This is the upper front cover of a soccer robot's torso. It guards a computer that gives off 25 W, so air must get through, but a rival's forearm, 34 mm wide, must not. A rival may lean on the middle with 80 N. The cover lies on two 6.35 mm square bars whose inner faces are 68.65 mm from the centre line. They are tapped M2.5 on their own centre lines, at 5, 61 and 107 mm below their top ends. The torso walls stand outside the bars, 150 mm apart. A separate door begins 113 mm below the top. The cover comes off for repairs with hand tools; four a year are needed.

Air and guarding together call for a grille. I mill it from 2 mm 7075-T6 plate, 149.6 x 112 mm, which leaves 0.2 mm to each wall and 1 mm to the door.

Two bands of hexagons, with triangles or diamonds between them, are cut with 2 mm webs. The largest opening is 26.6 mm across its flats and 30.3 mm from corner to corner, too small for the forearm. The windows stop 68 mm from the centre line, just inside the bars, so the panel lies on them with a solid edge. Six M2.5 button screws hold it.

The weakest section is the centre line, where four hexagons leave 18.7 mm of the height. With 80 N in the middle of a 144 mm span, the moment is 2,870 N mm and the stress about 230 MPa. That is under half of this alloy's yield; a soft aluminium would stay bent.

The part in build123d (millimetres):

```python
"""Chest panel."""

import math
from build123d import *

PANEL = 2
BAR = 6.35
CLEAR = {2: 2.2, 2.5: 2.7, 3: 3.4}
SCREW = 2.5
FINE_R = 1.3
WEB = 2
TORSO_HALF = 75
CHEST_H = 112
POST_X = TORSO_HALF - BAR / 2
CHEST_SCREWS = (5, 61, 107)
LATTICE_HALF = 68


def polar(r, angle, centre=(0, 0)):
    return centre[0] + r * math.cos(math.radians(angle)), centre[1] + r * math.sin(math.radians(angle))


def sides(points):
    return list(zip(points, points[1:] + points[:1]))


def heading(a, b):
    return math.degrees(math.atan2(b[1] - a[1], b[0] - a[0]))


def area(points):
    return sum(a[0] * b[1] - b[0] * a[1] for a, b in sides(points)) / 2


def belt(*circles):
    """The face inside a belt that runs anticlockwise round circles (x, y, r); a negative r is a hollow corner."""
    runs = sides(list(circles))
    normals = [heading(a, b) - math.degrees(math.acos((a[2] - b[2]) / math.dist(a[:2], b[:2]))) for a, b in runs]
    edges = []
    for (a, b), before, after in zip(runs, normals[-1:] + normals, normals):
        turn = (after - before) % 360 if a[2] > 0 else -((before - after) % 360)
        if a[2]:
            edges.append(Edge.make_three_point_arc(*(polar(a[2], before + turn * k / 2, a) for k in range(3))))
        edges.append(Edge.make_line(polar(a[2], after, a), polar(b[2], after, b)))
    return Face(Wire(edges))


def profile(corners, r=0):
    """A polygon with rounded corners: (x, y) takes the radius r, (x, y, radius) its own."""
    corners = list(corners) if area(list(corners)) > 0 else list(corners)[::-1]
    circles = []
    for a, b, c in zip(corners[-1:] + corners, corners, corners[1:] + corners[:1]):
        turn = (heading(b, c) - heading(a, b) + 180) % 360 - 180
        radius = math.copysign(b[2] if len(b) > 2 else r, turn)
        circles.append((*polar(radius / math.cos(math.radians(turn / 2)), heading(a, b) + turn / 2 + 90, b), radius))
    return belt(*circles)


def flipped(corners, about=0):
    return [(2 * about - c[0], *c[1:]) for c in corners]


def symmetric(corners):
    return corners + flipped(corners)[::-1]


def hexagon(x, y, flats, upright=True):
    return [polar(flats / math.sqrt(3), 60 * k + 30 * upright, (x, y)) for k in range(6)]


def trimmed(points, border, margin):
    """What is left of a convex polygon inside a convex anticlockwise border, less a margin."""
    for a, b in sides(border):
        inside = lambda p: ((b[0] - a[0]) * (p[1] - a[1]) - (b[1] - a[1]) * (p[0] - a[0])) / math.dist(a, b) - margin
        kept = []
        for p, q in sides(points):
            if inside(p) >= 0:
                kept.append(p)
            if inside(p) * inside(q) < 0:
                share = inside(p) / (inside(p) - inside(q))
                kept.append((p[0] + share * (q[0] - p[0]), p[1] + share * (q[1] - p[1])))
        points = kept
    return [p for p, q in sides(points) if math.dist(p, q) > 0.3]


def lattice(cells, field, web, solid=(), least=5):
    """The windows of a lattice of convex cells, cut off at the field's border. Cells near the spots in solid stay uncut."""
    cores = [trimmed(trimmed(cell, cell, web / 2 + FINE_R), field, FINE_R) for cell in cells]
    cores = [core for core in cores if len(core) > 2 and area(core) > least]
    windows = [belt(*[(*p, FINE_R) for p in core]) for core in cores]
    return [w for w in windows if all(w.distance_to((*spot, 0)) > CLEAR[SCREW] + 0.5 for spot in solid)]


def chest_band(top, pitch, split=False):
    """Two rows of hexagons that touch at their corners, with diamonds or pairs of triangles between them."""
    rise, cells = pitch * math.sqrt(3) / 2, []
    middle = top - rise
    for column in range(-3, 4):
        x, gap = column * pitch, (column + 0.5) * pitch
        cells += [hexagon(x, middle + side * rise / 2, rise, upright=False) for side in (-1, 1)]
        left, right, up, down = (gap - pitch / 4, middle), (gap + pitch / 4, middle), (gap, middle + rise / 2), (gap, middle - rise / 2)
        cells += [[left, right, up], [left, down, right]] if split else [[left, down, right, up]]
        for side in (-1, 1):
            edge = [(gap - side * pitch / 4, middle - side * rise), (gap + side * pitch / 4, middle - side * rise), (gap, middle - side * rise / 2)]
            cells.append(edge)
    field = [(-LATTICE_HALF, top - 2 * rise), (LATTICE_HALF, top - 2 * rise), (LATTICE_HALF, top), (-LATTICE_HALF, top)]
    return lattice(cells, field, WEB, least=3)


def drill(spots, d):
    with Locations(*spots):
        Hole(d / 2)


def screw_holes(spots, screw=SCREW):
    drill(spots, CLEAR[screw])


def cut_out(faces, thickness):
    extrude(Sketch(faces), amount=thickness, mode=Mode.SUBTRACT)


def panel_spots(drops):
    return [(side * POST_X, -drop) for drop in drops for side in (-1, 1)]


def torso_panel(top, bottom, upper=(), lower=()):
    """upper and lower are further corners in the right half of those edges."""
    return profile(symmetric([*lower, (TORSO_HALF - 0.2, -bottom), (TORSO_HALF - 0.2, -top), *upper]), 1)


with BuildPart() as part:
    extrude(torso_panel(0, CHEST_H), amount=PANEL)
    cut_out(chest_band(-2.5, 33, split=True) + chest_band(-63.5, 25.5), PANEL)
    screw_holes(panel_spots(CHEST_SCREWS))

result = part.part
```
